Could you do the outer insulating sheet of a flat oven heater? It separates the live layer, at 220 V and up to 475 °C, from an earthed steel plate that clamps the heater to the chamber.

With the datum at the heater's centre and x lengthwise, the live layer covers 370 × 90 mm, save for a strip of plain mica 17 mm wide along the studs. M4 studs, each with a flange 9 mm across and 1 mm thick at its foot, pass through at y 0, x −168, −142.5, −47.5, 47.5 and 142.5. Two live connection tags also come up through the sheet at x −181, y ±4.5. Each is 4 mm wide along x and 0.75 mm thick along y. The finished heater, with this sheet bonded on, is lowered over the studs by hand. Room is 105 mm across. Four in each oven, 3,200 a year.

The sheet must insulate next to a 475 °C wire and pass clamping pressure on, so I use 0.5 mm mica. At 380 × 100 mm it overlaps the live layer by 5 mm all round, which keeps the wire away from the clamp plate's long edges.

Five 10 mm holes match those in the heater's lower layers, which must drop over the 9 mm flanges with 0.5 mm to spare all round. That leaves 3 mm round each thread, and the live layer stops 3.5 mm short of the holes.

The tags get a window each, 5.5 × 3.5 mm, with 0.75 mm to spare at each end and about 1.4 mm on each face. That takes up small errors in where the tags were welded. The windows stay separate: 5.5 mm of mica remains between the two live tags, where one shared slot would leave only air. The end window edges are 6.25 mm from the sheet's end.

A single rule die cuts outline, holes and windows together, so they keep their places.

The part in CadQuery (millimetres):

```python
"""Long outer mica."""

import cadquery as cq

STUD_FLANGE_D = 9
PAD_W = 100
LONG_PAD = 380
PAD_STUDS = 4
PAD_HOLE = STUD_FLANGE_D + 1
MICA_T = 0.5
MICA_R = 3
TAG_IN = 9
TAG_Y = 4.5
TAG_WINDOW = (5.5, 3.5)
CAP_STUD_IN = 22


def plate_studs(length):
    return [((k + 0.5) * length / PAD_STUDS - length / 2, 0) for k in range(PAD_STUDS)]


def mica(length, t):
    return (
        cq.Workplane("XY")
        .rect(length, PAD_W)
        .extrude(t)
        .edges("|Z")
        .fillet(MICA_R)
        .faces(">Z")
        .workplane(origin=(0, 0, t))
        .pushPoints([*plate_studs(length), (CAP_STUD_IN - length / 2, 0)])
        .hole(PAD_HOLE)
    )


length = LONG_PAD

tag_windows = (
    cq.Workplane("XY")
    .pushPoints([(TAG_IN - length / 2, s * TAG_Y) for s in (-1, 1)])
    .rect(*TAG_WINDOW)
    .extrude(MICA_T)
    .edges("|Z")
    .fillet(MICA_T)
)

result = mica(length, MICA_T).cut(tag_windows)
```
